- Four of these in each kit, 12,000 a year, stop a bracket's flange bending away from its leg beside a rail bolt.
- Datum: the corner where the leg's inner face and the surface above would meet, at 90°.
- At two places that surface is the flange itself, with an 8 mm inside bend radius. At the other two it is a doubler that starts 8 mm out from the leg, with weld filling the gap.
- Flat metal reaches at least 56 mm out and 67 mm down.
- A rail bolt's washer comes within 9.2 mm of this part's middle plane on one side. A chassis bolt's washer comes within 9.5 mm on the other.
- Worst load: the rail bolt lifts with 29.4 kN, 27 mm out from the leg.
- Splash, salt and stones.

The washers decide the thickness. Plate of 6.35 mm with a 5 mm fillet each side takes 8.2 mm from the middle plane, which leaves 1 mm to the nearer washer. S355 is laser-cut and needs no forming.

The outline is a triangle 52 mm out and 60 mm down, so it reaches well past the bolt. Its heel is clipped by 10 mm. That clears both the 8 mm bend and the doubler's weld, and one shape fits all four places.

The upper edge keeps 42 mm for welding. If it takes the whole lift, its two fillets carry 29.4 kN / (2 × 3.5 × 42 mm) = 100 MPa. Both tips end in blunt 6 mm toes, because a sharp point would melt away under the weld.

The model, in OpenSCAD:

```openscad
// Gusset. Origin at mid-thickness, where the two welded edges would meet.

$fn = 96;

INCH = 25.4;
WALL = INCH / 4;
GUSSET_W = 52;
GUSSET_H = 60;
GUSSET_T = WALL;
GUSSET_TOE = 6;
GUSSET_HEEL = 10;  // the heel is clipped to clear the bend

module gusset() {
    rotate([90, 0, 90])
        linear_extrude(height = GUSSET_T, center = true)
            polygon([
                [GUSSET_HEEL, 0],
                [0, -GUSSET_HEEL],
                [0, -GUSSET_H],
                [GUSSET_TOE, -GUSSET_H],
                [GUSSET_W, -GUSSET_TOE],
                [GUSSET_W, 0],
            ]);
}

gusset();
```
